This is the outer half of a robotic mower's right wheel gearbox. Lengths run outboard from the middle plane, positions from the axle along a line rising 16.5° forward. A motor plate at 101.5 and the tub's wall take 3.9 mm screws at −26/±22 and 44/±27. It holds a 28 x 8 bearing at 126 to 134, pressed on the axle and loaded with 180 N, a 12 x 22 x 4 shaft seal from 135.4, and 4 mm dowels at 32.5 and 56.9 that end at 129.5. Inside turn gears of 53 mm at 0 (to 125.4), 41 at 32.5 (to 124.6), 34.5 at 56.9 (to 117.3) and 9 at 77.2. It passes a 34 mm bore in that wall (inner face at 132.5, leaning 0.6° outward upward) with a 34 x 2.5 O-ring; the wheel starts at 141, the floor is 35 below the axle. Greased inside; 30,000 a year.

The wheel's load arrives at the outer bearing, so I carry that bearing in a nose that passes through the tub's wall, and let four columns bear on the wall around it. Each column is cored from both ends: one screw joins the motor plate, the other comes through the wall from outside.

The bearing is already pressed on the axle, so its seat is 28.06 mm and slides; a second press would push through the balls. The shaft seal gets a 21.8 mm seat, which grips it. The dowels enter bores of 4.06 mm, loose enough to find blind. ISO 2338 lets a 30 mm dowel be 0.5 mm longer, so that it ends at 130.0; in a bore to 129.6, which clears the nominal dowel, it would hold the case 0.4 mm off the motor plate. So the bores go to 130.2, which leaves 0.8 mm of end wall over each.

The O-ring's groove has a floor cut parallel to the leaning wall, 1.95 mm from it, so the 2.5 mm cord is squeezed by 22 % all round. Glass-filled PA6 keeps gear centres and bearing in place and tolerates grease. Side walls are 2.2 mm and the end wall 2.5 mm, drafted along the axle.

CAD program (CadQuery, mm):

```python
"""Right gear case.

The left one is drawn first, with x from the axle toward the motor and z outboard from the mower's middle plane.
The right one is its mirror image, so its outboard direction is -z.
"""

import math
import cadquery as cq

DRAFT = 0.6
WALL = 2.5
BIG_PILOT = 3.1
BIG_BOSS = 8
RIM_Z = 128
RIM_HALF = 1.5
SIDE_X = 134.5
WHEEL_D = 160
AXLE_Z = WHEEL_D / 2
STAGES = [(0.7, 10, 48), (0.8, 11, 50), (1.25, 11, 41)]  # module, teeth of pinion and wheel
SPANS = [m * (small + large) / 2 for m, small, large in STAGES]
SECOND_PIN, FIRST_PIN, MOTOR_AT = SPANS[2], SPANS[2] + SPANS[1], sum(SPANS)
TRAIN_RISE = 16.5
CASE_X = 101.5
CASE_FACE = 131
FIRST_GEAR_X = 104.5
SECOND_GEAR_X = 111
OUTER_BEARING_X = 126
LIP_SEAL_X = 135.4
CASE_NOSE = 140
CASE_SCREWS = [(-26, 22), (-26, -22), (44, 27), (44, -27)]  # along the train, across it
CASE_SEAT_R = 14.03
CASE_SEAL = 1.95  # the gap for an O-ring of 2.5


def polar(r, angle):
    return r * math.cos(math.radians(angle)), r * math.sin(math.radians(angle))


def outline(corners, z=0):
    """The lines and arcs of an outline, at height z."""
    points = [cq.Vector(x, y, 0) for x, y, _ in corners]
    wire = cq.Workplane("XY", origin=(0, 0, z))
    for k, (_, _, r) in enumerate(corners):
        point = points[k]
        come = (point - points[k - 1]).normalized()
        go = (points[(k + 1) % len(points)] - point).normalized()
        half = come.getAngle(go) / 2
        start = point - come * (r * math.tan(half))
        middle = point + (go - come).normalized() * (r * (1 / math.cos(half) - 1))
        end = point + go * (r * math.tan(half))
        wire = wire.lineTo(start.x, start.y) if k else wire.moveTo(start.x, start.y)
        wire = wire.threePointArc((middle.x, middle.y), (end.x, end.y))
    return wire.close()


def drafted(d, z0, z1, draft=DRAFT, true_at=None, spots=((0, 0),)):
    """Round solids from z0 to z1. They narrow on the way, and have their stated size at z0 or at true_at."""
    slope = math.tan(math.radians(draft)) * math.copysign(1, z1 - z0)
    low, high = sorted((z0, z1))
    r_low, r_high = [d / 2 + slope * ((z0 if true_at is None else true_at) - z) for z in (low, high)]
    cone = cq.Solid.makeCone(r_low, r_high, high - low, cq.Vector(0, 0, low))
    return cq.Workplane("XY").pushPoints(list(spots)).eachpoint(lambda loc: cone.moved(loc))


def drill(d, z0, z1, spot):
    return cq.Workplane("XY", origin=(*spot, z0)).circle(d / 2).extrude(z1 - z0)


def pilot_holes(d, mouth, bottom, spots):
    """Cored holes for thread-forming screws. They have their stated size half way down."""
    return drafted(d, mouth, bottom, true_at=(mouth + bottom) / 2, spots=spots)


def spun(profile):
    """A profile of (radius, height) corners revolved about z."""
    return cq.Workplane("XZ").polyline(profile).close().revolve(360, (0, 0, 0), (0, 1, 0))


def wall_x(z):
    """Where the inside of the drive bay's side wall stands at height z."""
    return SIDE_X - RIM_HALF - (RIM_Z - z) * math.tan(math.radians(DRAFT))


def train_z(along, side=0):
    """The height of a point on the gear train."""
    dy, dz = polar(1, TRAIN_RISE)
    return AXLE_Z + along * dz + side * dy


CLUSTERS = [(5, 12.8), (5.6, 13.6)]  # width of the wheel, and length with the pinion
CASE_OUTLINE = [(-30, -30.5, 29), (10, -30.5, 80), (MOTOR_AT + 13, -18.5, 12), (MOTOR_AT + 13, 18.5, 12), (10, 30.5, 80), (-30, 30.5, 29)]


def off_side_wall(by):
    """A plane on the axle that lies parallel to the tub's leaning wall, so far inside it."""
    out, lean = polar(1, DRAFT)
    dy, dz = polar(lean, TRAIN_RISE)
    return cq.Plane(origin=(0, 0, wall_x(AXLE_Z) - by), normal=(-dz, dy, out))


def make_left_gear_case():
    """The outer half of the gearbox. Its nose passes through the tub's wall, and its four columns bear on it."""
    case = outline(CASE_OUTLINE, CASE_X).extrude(CASE_FACE - CASE_X, taper=DRAFT)
    inside = outline(CASE_OUTLINE, CASE_X).offset2D(-2.2).extrude(CASE_FACE - WALL - CASE_X, taper=DRAFT)
    case = case.union(drafted(BIG_BOSS + 0.6, CASE_X, SIDE_X, spots=CASE_SCREWS)).cut(inside)
    case = case.union(drafted(BIG_BOSS - 0.6, CASE_X, CASE_FACE - 1, -DRAFT, spots=CASE_SCREWS))
    for mouth in (CASE_X - 1, SIDE_X + 1):
        case = case.cut(pilot_holes(BIG_PILOT, mouth, (CASE_X + SIDE_X) / 2, CASE_SCREWS))

    # The groove of the O-ring, and in it the nose with the seats of bearing 6001 and of a 12 x 22 x 4 lip seal
    case = case.union(drafted(44, CASE_FACE - 1, CASE_FACE + 1, 3))
    groove = drafted(40.5, CASE_FACE + 2, CASE_FACE - 2, 3, true_at=CASE_FACE)
    case = case.cut(groove.intersect(cq.Workplane(off_side_wall(CASE_SEAL)).circle(25).extrude(5)))
    case = case.union(spun([
        (0, OUTER_BEARING_X), (16.6, OUTER_BEARING_X), (16.87, CASE_FACE - 1), (16.8, CASE_NOSE - 3.5),
        (13.6, CASE_NOSE - 3.2), (13.5, CASE_NOSE), (0, CASE_NOSE),
    ]))
    case = case.cut(spun([
        (0, OUTER_BEARING_X - 1), (14.5, OUTER_BEARING_X - 1), (14.5, OUTER_BEARING_X),
        (CASE_SEAT_R, OUTER_BEARING_X + 0.8), (CASE_SEAT_R, OUTER_BEARING_X + 8),
        (12, OUTER_BEARING_X + 8), (12, OUTER_BEARING_X + 8.3),
        (9.5, OUTER_BEARING_X + 8.3), (9.5, LIP_SEAL_X), (10.9, LIP_SEAL_X), (10.9, CASE_NOSE - 0.8),
        (11.2, CASE_NOSE), (11.2, CASE_NOSE + 1), (0, CASE_NOSE + 1),
    ]))

    for at, x, (_, length) in zip((FIRST_PIN, SECOND_PIN), (FIRST_GEAR_X, SECOND_GEAR_X), CLUSTERS):
        foot = x + length + 0.3
        case = (
            case.union(drafted(7, foot, CASE_FACE - 1, -DRAFT, spots=[(at, 0)]))
            .cut(drill(4.06, foot - 1, CASE_FACE - 0.8, (at, 0)))  # clears a dowel that is 0.5 too long
            .cut(drafted(5, foot - 0.1, foot + 1, 30, true_at=foot, spots=[(at, 0)]))
        )
    for along, side in CASE_SCREWS:
        case = case.cut(drill(11, wall_x(train_z(along, side)) - 0.02, SIDE_X + 1, (along, -side)))
    return case


result = make_left_gear_case().mirror("XY")
```
